This piece joins a drone's landing leg to its pivot and lets a nut swing the leg up 75°. We need 300 a year, for outdoor use.

Datum: centre of the pivot, whose axis runs fore and aft.

- Pivot: two bushes, 10 mm outside, with 1 mm flanges, in a fork 29.1 mm wide.
- Leg tube: 22 mm, its top 24 mm below the datum, leaning 12.5° outward when down. A 3 mm pin crosses it 36 mm below the datum, parallel to the pivot.
- Nut: a 10 mm round bar parallel to the pivot. It moves level, 18 mm above the datum, from 23 mm outboard (leg down) to 12.2 mm inboard (leg up). An M5 screw runs along that path.
- Room: ceiling 40 mm above, wall 27 mm inboard.

A hard landing puts 252 N upward on the foot, 423 mm down the tube and up to 226 mm fore or aft. It must hardly load the screw.

The nut's two end positions, seen from the turning leg, fix one straight slot that passes 13.7 mm beside the pivot. With the leg down it lies 10° off the screw, so the nut acts as a wedge. The landing moment is 252 N × 423 mm × sin 12.5° = 23 N m. It presses on the nut with about 900 N, but only sin 10° of that, 155 N, reaches the screw.

I mill it from 7075, for strength in thin walls. The head is 27 mm wide, which leaves 0.1 mm in the fork with both flanges. A 6 mm gap lets the screw pass and leaves two 10.5 mm prongs to share the nut's load. The slot is 10.1 mm wide with about 4 mm of metal round it.

Below, a 28 mm sleeve is bored 22.1 mm so that the tube slides in. A 1.5 mm slit and an M4 screw in a lug clamp it. The cross-hole for the 3 mm pin sets the leg's heading.

The model, in CadQuery:

```python
"""Leg lever. The strut's slit sleeve, and above the pivot the forked head with the slot that the nut runs in.
The slot passes beside the pivot: with the leg down it lies almost along the screw, and the nut is a wedge that can't be driven back.
The origin is the pivot's centre, x runs outboard and z up the strut, so the part is drawn 12.5 degrees off the way it hangs with the leg down."""

import math
import cadquery as cq

CLEAR = {2: 2.4, 2.5: 2.9, 3: 3.4, 4: 4.5}
LEAD_IN = 0.4
SPLAY = 12.5
LEG_SWING = 75
BRACKET_H = 40
LEG_BUSH_D = 10
LEG_LUG_W = 27
PINCH_W, PINCH_DEPTH, PINCH_AT, PINCH_FILLET, SLIT = 14, 25, 20.8, 6.5, 1.5
KEY_D = 3
SCREW_Z = 18
NUT_D = 10
SLOT_PLAY = 0.1
NUT_DOWN, WEDGE = 23, 10  # with the leg down the lever's slot lies this angle off the screw: flat enough to lock on the nut, steep enough for the nut to slide as the leg rises
SLOT_OFFSET = SCREW_Z * math.cos(math.radians(WEDGE)) - NUT_DOWN * math.sin(math.radians(WEDGE))
LEVER_R, LEVER_FILLET, PRONG_GAP, PRONG_ROOT, SLOT_OVERRUN, SLIT_SAW, SLIT_TO = 9, 5, 6, 9, 0.3, 50, -44
PRONG_ANGLE = 90 - SPLAY - LEG_SWING / 2
LEG_SLEEVE_D, LEG_SLEEVE_TOP, LEG_SLEEVE_END, STRUT_TOP, LEG_LUG_TO, LEG_PINCH_Z = 28, -20, -68, -24, -50, -60
LEG_KEY_Z = -36
STRUT_D = 22
LEG_SLEEVE_BORE = STRUT_D + 0.1  # the drawn, anodised tube slides on past the end of the slit


def turn(point, angle):
    (x, y), a = point, math.radians(angle)
    return x * math.cos(a) - y * math.sin(a), x * math.sin(a) + y * math.cos(a)


SLOT_ENDS = [turn((math.sqrt(x ** 2 + SCREW_Z ** 2 - SLOT_OFFSET ** 2) + more, SLOT_OFFSET), WEDGE - SPLAY) for x, more in ((0, -SLOT_OVERRUN), (NUT_DOWN, SLOT_OVERRUN))]
slot_middle = [(a + b) / 2 for a, b in zip(*SLOT_ENDS)]

half = LEG_SLEEVE_D / 2
side = cq.Workplane("XZ", origin=(0, LEG_LUG_W / 2, 0))
neck = (
    side.polyline([(-half, LEG_SLEEVE_TOP), (half, LEG_SLEEVE_TOP), (LEVER_R - 1, 0), (1 - LEVER_R, 0)])
    .close()
    .extrude(LEG_LUG_W)
)
head = (
    cq.Workplane("XZ", origin=(0, LEG_LUG_W / 2, 0))
    .polyline([(0, 0), *SLOT_ENDS[::-1]])
    .close()
    .offset2D(LEVER_R)
    .extrude(LEG_LUG_W)
    .union(neck)
    .edges(cq.selectors.BoxSelector((-half, -1, LEG_SLEEVE_TOP + 1), (half, 1, -1)))
    .fillet(LEVER_FILLET)
    .moveTo(*slot_middle)
    .slot2D(math.dist(*SLOT_ENDS) + NUT_D + SLOT_PLAY, NUT_D + SLOT_PLAY, WEDGE - SPLAY)
    .moveTo(0, 0)
    .circle(LEG_BUSH_D / 2)
    .cutThruAll()
)

# the lead screw passes between the prongs
prong_gap = (
    cq.Workplane("XY")
    .box(BRACKET_H, PRONG_GAP, BRACKET_H, centered=(False, True, True))
    .translate((PRONG_ROOT, 0, 0))
    .rotate((0, 0, 0), (0, 1, 0), -PRONG_ANGLE)
)

# a round with a keel toward -x, blended in by the cutter's radius
keel = cq.Workplane("XY", origin=(-PINCH_DEPTH, 0, LEG_SLEEVE_END)).box(
    PINCH_DEPTH, PINCH_W, LEG_SLEEVE_TOP - LEG_SLEEVE_END, centered=(False, True, False)
)
sleeve = (
    cq.Workplane("XY", origin=(0, 0, LEG_SLEEVE_END))
    .circle(half)
    .extrude(LEG_SLEEVE_TOP - LEG_SLEEVE_END)
    .union(keel)
    .edges(cq.selectors.BoxSelector((-half, -half, LEG_SLEEVE_END + 1), (-1, half, LEG_SLEEVE_TOP - 1)))
    .fillet(PINCH_FILLET)
)
keel_slope = (
    cq.Workplane("XZ", origin=(0, LEG_SLEEVE_D, 0))
    .polyline([(-PINCH_DEPTH, LEG_LUG_TO), (-half, LEG_SLEEVE_TOP), (-PINCH_DEPTH, LEG_SLEEVE_TOP)])
    .close()
    .extrude(2 * LEG_SLEEVE_D)
)
bore = (
    cq.Workplane("XZ")
    .polyline([
        (0, LEG_SLEEVE_END),
        (LEG_SLEEVE_BORE / 2 + LEAD_IN, LEG_SLEEVE_END),
        (LEG_SLEEVE_BORE / 2, LEG_SLEEVE_END + LEAD_IN),
        (LEG_SLEEVE_BORE / 2, STRUT_TOP),
        (0, STRUT_TOP),
    ])
    .close()
    .revolve(360, (0, 0, 0), (0, 1, 0))
)
# the slit runs out in the saw's arc
slit = (
    cq.Workplane("XZ", origin=(0, SLIT / 2, 0))
    .moveTo(1 - STRUT_D / 2 - SLIT_SAW / 2, (LEG_SLEEVE_END + SLIT_TO) / 2)
    .slot2D(SLIT_TO - LEG_SLEEVE_END + SLIT_SAW, SLIT_SAW, 90)
    .extrude(SLIT)
)

lever = (
    head.cut(prong_gap)
    .union(sleeve)
    .cut(keel_slope)
    .cut(bore)
    .cut(slit)
    .copyWorkplane(cq.Workplane("XZ", origin=(0, -PINCH_W / 2, 0)))
    .pushPoints([(-PINCH_AT, LEG_PINCH_Z)])
    .hole(CLEAR[4], PINCH_W / 2)
    .copyWorkplane(cq.Workplane("XZ"))
    .pushPoints([(-PINCH_AT, LEG_PINCH_Z)])
    .hole(4, PINCH_W / 2)
    .copyWorkplane(cq.Workplane("XZ", origin=(0, -LEG_SLEEVE_D, 0)))
    .pushPoints([(0, LEG_KEY_Z)])
    .hole(KEY_D, 2 * LEG_SLEEVE_D)
)

result = lever
```
